This part closes the lower end of a tripod's sliding column, carries a ballast hook and keeps the column from being pulled up out of its housing.

Requirements, with heights from the column's lower end face, up positive:
- Column: M16 x 1 internal thread from 0 to 10 mm, then a plain 15 mm bore.
- The housing's bore has an inscribed circle of 19.6 mm, and the column has 0.3 mm of play in it. The part must not enter.
- With the legs folded, a circle of 20.6 mm round the axis is free.
- The hook's shank is 4 mm square, centred 4 mm off the axis, and passes up through this part. It is glued, and crossed at +10 mm by a 1.5 x 8 mm spring pin that must not work out.
- Load: 100 N downwards.
- The user removes it by hand, outdoors.
- One per tripod, 2,000 a year.

Its diameter has a narrow window: over 19.6 mm to stop the column, under 20.6 mm to clear the folded legs. I take a 20.5 mm flange, 3 mm thick, with a 1.2 mm chamfer on its lower edge. That leaves only 0.05 mm a side, so a loose column, with its play, can let the flange brush the folded legs.

Above it, M16 x 1 runs from 2 to 8 mm, over a 14.6 mm relief so that the flange seats. About 5.3 mm of full thread engages, and 100 / (0.5 × π × 15 × 5.3) = 0.8 MPa in shear.

A plain 14.6 mm nose continues to 12 mm. It carries the cross hole at 10 mm, above the thread. The pin holds by its own spring in the 1.5 mm hole. Once the cap is screwed in, the column's bore also keeps it inside the nose, but not across the shank: the hole is 14.6 mm long and the pin 8 mm, so a pin that lost its grip could slide clear of the hook.

The hook's hole is 4.2 mm square, which leaves 0.1 mm a side for glue. It is drilled and then broached right through. The cap is turned from 6061-T6 and anodised.

The part in CadQuery (millimetres):

```python
"""Hook cap."""

import cadquery as cq

M16 = (16, 1)
BOND = 0.1
CAP_D, CAP_T = 20.5, 3  # wider than the housing's bore, so the column can't be pulled out
CAP_THREAD = 8
CAP_RELIEF = 2
CAP_RELIEF_D = 14.6
CAP_NOSE = 12
ROLL_D = 1.5
ROLL_Z = 10
HOOK_W = 4
HOOK_OFF = 4

head = cq.Workplane("XY").circle(CAP_D / 2).extrude(-CAP_T).faces("<Z").edges().chamfer(1.2)
thread = (
    cq.Workplane("XY", origin=(0, 0, CAP_RELIEF))
    .circle(M16[0] / 2)
    .extrude(CAP_THREAD - CAP_RELIEF)
    .faces(">Z")
    .edges()
    .chamfer((M16[0] - CAP_RELIEF_D) / 2)
)
nose = cq.Workplane("XY").circle(CAP_RELIEF_D / 2).extrude(CAP_NOSE)

hook = (
    cq.Workplane("XY")
    .center(-HOOK_OFF, 0)
    .rect(HOOK_W + 2 * BOND, HOOK_W + 2 * BOND)
    .extrude(CAP_NOSE, both=True)
)
roll = cq.Workplane("YZ", origin=(0, 0, ROLL_Z)).circle(ROLL_D / 2).extrude(CAP_D, both=True)

result = head.union(nose).union(thread).cut(hook).cut(roll)
```
